Background: the cover over high-voltage fuses may come off only once the fuses are earthed. The lever of the earthing switch is to block one cover screw until it has been turned.

- The lever is a 10 mm steel plate, held on its shaft by one M10x20 hexagon bolt. It has a 10.2 mm through hole which, in the unearthed position, stands 2 mm from the screw's axis.
- From the lever's inner face to the top of the screw head is 106.7 mm.
- The screw is an M6 with a head 10.5 mm across and 12 mm of thread, and holds a 3 mm cover. It must be impossible to undo.
- The blocking part moves with the lever and must not touch the cover.
- It can't be removable with hand tools.
- 150 a year, indoors.

To block the screw I only have to fill the space above its head. A plain round pin on the lever does that. It is 100 mm long and so stops 6.7 mm above the head. The screw must rise 9 mm to leave its thread, and no normal key fits into the gap. The gap also keeps the pin off the cover as the lever swings.

With 16 mm diameter it covers the whole 10.5 mm head even when it stands 2 mm off centre.

I saw it from bright S355 bar and turn a spigot, 10 mm across and 6 mm long, on one end. The shoulder squares it against the lever. The spigot stops 4 mm short of the lever's far face, and that recess takes the weld. Pin and lever are then zinc plated together.

The weld holds the pin to the lever, but not the lever to its shaft. A spanner on the M10 hexagon bolt would take off both and free the cover screw while the fuses are not earthed. I have therefore asked the lever's designer for an M10x20 shear bolt in its place, whose hexagon breaks off as it is tightened. Only with that bolt is the pin safe from hand tools. To take the lever off for service, the bolt is drilled out and a new one fitted.

The part in build123d (millimetres):

```python
"""Interlock pin."""

from functools import cache
from build123d import *

UP = (0, 0, 1)
MECH_T = 6
GUARD_L = 100
PILLAR_D = 16
PILLAR_PIN = 10


def bosses(d, points, along, length, mode=Mode.ADD):
    """Round features that start at the points."""
    with Locations(*[Plane(p, z_dir=along) for p in points]):
        Cylinder(d / 2, length, align=(Align.CENTER, Align.CENTER, Align.MIN), mode=mode)


def pillar(seat, top=None, d=PILLAR_D):
    """Its spigot is welded into a plate under z = 0, here the lever; only if a top is given does a pin go on to it from the seat."""
    bosses(PILLAR_PIN, [(0, 0, -MECH_T)], UP, MECH_T + (top or seat))
    bosses(d, [(0, 0, 0)], UP, seat)


@cache
def make_interlock_pin():
    with BuildPart() as part:
        pillar(GUARD_L)
    return part.part


result = make_interlock_pin()
```
